A spring is wanted to press an AA cell against its opposite contact and carry the current, up to 3.2 A. Each robot has three, so 60,000 a year.

It sits on a flat steel plate. Between plate and cell there is 5.0 mm with the shortest cell and 3.7 mm with the longest. A 30 g cell must stay connected in a 12 g bump, which takes 3.5 N. Above 8 N the cells get hard to insert.

Four tabs on the plate hold the spring down. Their upright parts stand round a circle 7.8 mm across, and their ends fold inward to a circle 6.5 mm across, over a wire of 0.5 mm. A tube punch comes down over the rest of the spring to fold them.

Two diameters are needed: a wide base for the tabs to grip, and narrower working coils for the punch to pass. So the wire makes a flat base coil of 320 degrees, 7.7 mm over the outside, and steps inward to 6.1 mm. From there 4.5 turns narrow to 5.3 mm and end in a flat half turn against the cell.

With 0.5 mm spring steel wire and a mean coil diameter of 5.2 mm, the rate is 80,000 x 0.5⁴ / (8 x 5.2³ x 4.5), about 0.99 N/mm. From a free length of 9.5 mm that gives 4.4 N on the shortest cell and 5.7 N on the longest. Closed up, the coils stack to about 2.8 mm, so the spring doesn't go solid at 3.7.

It is coiled by CNC, then plated with copper for the current and nickel for the contact. Within four hours of plating it is baked at about 200 °C to drive out hydrogen, which could otherwise crack so hard a wire while a cell keeps it pressed.

The part in CadQuery (millimetres):

```python
"""Link spring."""

import math

import cadquery as cq

WIRE, COIL_R = 0.5, 2.8
LINK_COIL = (4.5, 2, 2.4)
BASE_R, BASE_START, BASE_ARC, STEP_ARC, TIP_ARC = 3.6, 12, 320, 52, 180


def coil_point(angle, turns, pitch, tip_r):
    """The wire's middle, so many degrees from its start: a wide flat base, a step inward, a cone and a flat tip."""
    step = min(max((angle - BASE_ARC) / STEP_ARC, 0), 1)
    share = min(max((angle - BASE_ARC - STEP_ARC) / (360 * turns), 0), 1)
    radius = BASE_R + step * (COIL_R - BASE_R) + share * (tip_r - COIL_R)
    turn = math.radians(BASE_START + angle)
    return radius * math.cos(turn), radius * math.sin(turn), WIRE / 2 + share * turns * pitch


def conical_spring(turns, pitch, tip_r):
    end = int(BASE_ARC + STEP_ARC + 360 * turns + TIP_ARC)
    path = cq.Workplane("XY").spline([coil_point(angle, turns, pitch, tip_r) for angle in range(0, end + 1, 12)])
    start = cq.Plane(origin=path.val().startPoint(), normal=path.val().tangentAt(0))
    return cq.Workplane(start).circle(WIRE / 2).sweep(path)


result = conical_spring(*LINK_COIL)
```
